Each of a drone's three small gimbal motors has a cup that carries its magnets and turns the next link; 300,000 are needed a year. With z measured from the flat face of that link, the cup is clamped to it by a shaft with an M1.6 thread and a 2 mm shank whose shoulder bears at z 0.4; the bearing's inner ring, 2.8 mm outside, starts at z 0.7, the magnet ring is 11.26 mm outside, 10.1 mm inside and 2.8 mm long, the windings start at z 0.95, and Hall sensors hang down to z 3.63 and must read the magnets from close by. All of it turns in a 12.5 mm bore, passes 2 mN·m at peak, and must close the magnets' field, at -10 to 40 °C.

The cup is the magnetic return path, so it has to be a magnetic steel. 420 stainless is magnetic and resists rust without plating in the tight bore. Metal powder moulding forms the thin wall and the small hub together. Sintering holds about 0.5%, or 0.06 mm either way on the 11.3 mm inside, where the magnets have only 0.04 mm of room, and about 0.03 mm either way on the shaft's bore, which has 0.02 mm. So both are moulded 0.2 mm smaller in diameter and turned to size in one setting: the inside to between 11.30 and 11.32 mm, the bore to between 2.01 and 2.03 mm. The 1.65 mm hole below the bore is moulded smaller by as much and bored out in that setting too: the thread has only 0.05 mm of room in it, and a hole left as moulded could stand too far off the turned bore's centre.

The outside is 12.2 mm, which leaves 0.15 mm to the bore all round. The wall is 0.45 mm, all that remains outside the magnets and their bond. The mould is gated on the rim's end face, because a gate stub on the outside would rub.

The 0.5 mm floor sets the magnets from z 0.5 to 3.3. The rim ends at 3.35, so it passes 0.28 mm under the sensors. A small hub rises to z 0.7 and touches only the bearing's inner ring. Its 2.02 mm bore centres the shaft, and the shaft's shoulder clamps the 0.4 mm of metal below it to the link.

The model, in build123d:

```python
"""Gimbal rotor cup. The shaft centres it, and clamps it on the link that it drives."""

from math import radians, tan
from build123d import *

MOTOR_SCREW = 1.6
CUP_D, CUP_WALL, CUP_H = 12.2, 0.45, 3.35  # its rim and magnet ring run clear under the Hall sensors
GIMBAL_TUBE_Z = 1.1
GIMBAL_BEARING = (2, 4, 1.2, 4.8, 0.4)  # bore, outside, width, flange, its thickness
GIMBAL_SHAFT_Z = (-2, 0.4, 5.6)
Z = Vector(0, 0, 1)


def rod(at, d, length, way=Z, draft=0):
    """A round boss or hole that narrows by its draft as it runs along way."""
    plane, end = Plane(at, z_dir=way), d / 2 - length * tan(radians(draft))
    return Solid.make_cone(d / 2, end, length, plane) if draft else Solid.make_cylinder(d / 2, length, plane)


def post(at, d, z0, z1, draft=0):
    """An upright rod from z0 to z1."""
    return rod((*at, z0), d, abs(z1 - z0), Z if z1 > z0 else -Z, draft)


def cut(*tools):
    for tool in tools:
        add(tool, mode=Mode.SUBTRACT)


def turned(profile):
    """An outline of (radius, height) revolved about Z."""
    return Solid.revolve(Face(Wire.make_polygon([(r, 0, z) for r, z in profile])), 360, Axis.Z)


r, hub, bore, shoulder = CUP_D / 2, GIMBAL_TUBE_Z - GIMBAL_BEARING[4], GIMBAL_BEARING[0] / 2 + 0.01, GIMBAL_SHAFT_Z[1]
with BuildPart() as cup:
    add(turned([(0, 0), (r, 0), (r, CUP_H), (r - CUP_WALL, CUP_H), (r - CUP_WALL, 0.5), (1.55, 0.5), (1.4, hub), (bore, hub), (bore, shoulder), (0, shoulder)]))
    cut(post((0, 0), MOTOR_SCREW + 0.05, -1, 1))

result = cup.part
```
